- Holds one flat reed switch against a sensor cap, and lets a fitter shift it round the cap to set the switching point.
- Datum: top of the cap's flange, on which the holder slides; z up. The cap's tube is 45 mm in diameter.
- An M2 screw passes through a slot in the tube at z = 18.5 into a nut inside, and clamps the holder.
- Switch: 6 × 3 × 15.5 mm, upright, with an M2 insert 5.3 mm above its foot. Its glass must not be squeezed. It should stand close to the tube, where a magnet passes inside at z = 7.
- The lead leaves sideways at the foot.
- The cap's lid overhangs the tube by 0.75 mm at z = 23.5.
- Field must pass. Vibration. 600 a year.

Clamping the switch itself would load its glass, so the holder takes the clamp and the switch hangs in a pocket by its own insert.

The holder is milled from 6061 flat bar 8 thick. It is 11 wide, stands 7 out from the tube and is 23.3 high, which ends 0.2 mm under the lid. Its back is hollowed to the tube's radius with 0.03 mm to spare for anodising, so it sits square wherever it slides. The hollow's two edges reach 0.65 mm back round the tube, which makes the piece 7.65 thick overall.

The pocket is 6.2 wide and opens toward the tube, so no aluminium lies between switch and cap. It is 3.2 deep for a 3 mm body. A notch 2.5 high across the foot lets the lead out to either side, so one piece serves both positions.

The M2 clamp screw sits above the pocket with its head sunk 2 mm. Over the lowest 9 mm the holder is only 5 thick, which leaves 1.8 mm of wall for the short M2 screw into the insert.

CAD program (build123d, mm):

```python
"""Switch holder. Slides on the flange with its hollow back against the cap; x points outward. The lead leaves by a notch across its foot."""

from build123d import *

M2_CLEAR = 2.4
FLANGE_T = 7
CAP_D = 45
CAP_GROOVE_Z = 24
CAP_GROOVE_W = 3
HOLDER_W, HOLDER_H, HOLDER_T, HOLDER_FOOT_T, HOLDER_FOOT_H = 11, 23.3, 7, 5, 9
HOLDER_SCREW_Z = CAP_GROOVE_Z + CAP_GROOVE_W / 2 - FLANGE_T
HOLDER_BORE_D, HOLDER_BORE_DEPTH, SWITCH_SCREW_Z = 4.3, 2, 5.5
HOLDER_PLAY = 0.06  # room for the anodising on the cap and in the holder's hollow back
SWITCH_W = 6
SWITCH_T = 3
SWITCH_L = 15.5
SWITCH_PLAY = 0.2
SWITCH_BACK, LEAD_NOTCH_H = SWITCH_T + SWITCH_PLAY, 2.5


def facing(at, normal):
    """A place on a face, with z along its outward normal."""
    return Plane(origin=at, z_dir=normal).location


def holder_outline():
    with BuildSketch() as plan:
        with Locations((HOLDER_T, 0)):
            Rectangle(2 * HOLDER_T, HOLDER_W, align=(Align.MAX, Align.CENTER))
        with Locations((-CAP_D / 2, 0)):
            Circle((CAP_D + HOLDER_PLAY) / 2, mode=Mode.SUBTRACT)
        fillet(plan.vertices().group_by(Axis.X)[-1], 0.8)
    return plan.sketch


with BuildPart() as holder:
    extrude(holder_outline(), HOLDER_H)
    with Locations((HOLDER_FOOT_T, 0)):
        Box(HOLDER_T, HOLDER_W, HOLDER_FOOT_H, align=(Align.MIN, Align.CENTER, Align.MIN), mode=Mode.SUBTRACT)
    with BuildSketch(Plane.YZ.offset(SWITCH_BACK)) as pocket:
        SlotOverall(2 * (SWITCH_L + 2 * SWITCH_PLAY), SWITCH_W + SWITCH_PLAY, rotation=90)
        Rectangle(HOLDER_W, 2 * LEAD_NOTCH_H)
    extrude(pocket.sketch, -HOLDER_T, mode=Mode.SUBTRACT)
    with Locations(facing((HOLDER_T, 0, HOLDER_SCREW_Z), (1, 0, 0))):
        CounterBoreHole(M2_CLEAR / 2, HOLDER_BORE_D / 2, HOLDER_BORE_DEPTH)
    with Locations(facing((HOLDER_FOOT_T, 0, SWITCH_SCREW_Z), (1, 0, 0))):
        Hole(M2_CLEAR / 2)

result = holder.part
```
